We need the block that holds an arm's root in the centre frame of a six-rotor spraying drone. Measure from the craft's centre, outward along the arm.

The arm's root is 44 wide and 40 high with 8 mm corners. It enters from outboard, and has a 4.1 mm cross hole through both sides at 138, on its axis. A power cable runs through its middle and must stay clear. Two 2 mm plates lie above and below, with facing sides 48 mm apart. Each has four 4.5 mm holes at 126 and 150, 26.3 either side of the axis, and ends at 157. Outboard of the plates a 7 mm wide rubber seal, moulded with a 59 x 47 opening, stretches over the block and ends at 165.

At full throttle the rotor lifts with 147 N at 825. Expect spray drift and rinsing. Quantity: 18,000 a year.

The rotor bends the joint with 147 N x 683 mm, about 100 N·m at the middle of the block. The plates take this as 2.0 kN each, so the block has to tie them together through its sides.

Every feature along the arm is constant, so I extrude the section in 6063-T6, saw it to 46 mm and drill it in a jig. The outside is 60 x 48 mm, which fills the gap between the plates and stretches the seal by 1 mm. The opening is 44.3 x 40.3 mm and leaves 0.15 mm a side for adhesive.

That makes the side walls 7.85 mm thick, enough for M4 threads on the plates' hole pattern, tapped 11 mm deep from top and bottom. The walls above and below the arm carry no threads and are 3.85 mm. At 138 each side wall is tapped M4 right through. A short screw from each side can then pin the arm without crossing the cable.

The part in build123d (millimetres):

```python
"""Root block. x runs outward from its inboard end, which is 119 from the craft's centre; y and z are measured from the arm's axis."""

from build123d import *

BLOCK_FROM, BLOCK_TO, BLOCK_W, BLOCK_H, BLOCK_CORNER = 119, 165, 60, 48, 2
BLOCK_SCREWS = [(x, y) for x in (126, 150) for y in (-26.3, 26.3)]
BLOCK_TAP = 11
ROOT_BOLT_R = 138
ROOT_W, ROOT_H, ROOT_CORNER, ROOT_PLAY = 44, 40, 8, 0.3
BOTTOM = (Align.CENTER, Align.CENTER, Align.MIN)
TOP = (Align.CENTER, Align.CENTER, Align.MAX)


def block_section():
    with BuildSketch() as section:
        RectangleRounded(BLOCK_W, BLOCK_H, BLOCK_CORNER)
        RectangleRounded(ROOT_W + ROOT_PLAY, ROOT_H + ROOT_PLAY, ROOT_CORNER, mode=Mode.SUBTRACT)
    return section.sketch


with BuildPart() as block:
    with BuildSketch(Plane.YZ):
        add(block_section())
    extrude(amount=BLOCK_TO - BLOCK_FROM)
    for z, align in ((BLOCK_H / 2, TOP), (-BLOCK_H / 2, BOTTOM)):
        with Locations([(x - BLOCK_FROM, y, z) for x, y in BLOCK_SCREWS]):
            Cylinder(2, BLOCK_TAP, align=align, mode=Mode.SUBTRACT)
    with Locations(Plane.XZ * Pos(ROOT_BOLT_R - BLOCK_FROM, 0)):
        Cylinder(2, BLOCK_W, mode=Mode.SUBTRACT)

result = block.part
```
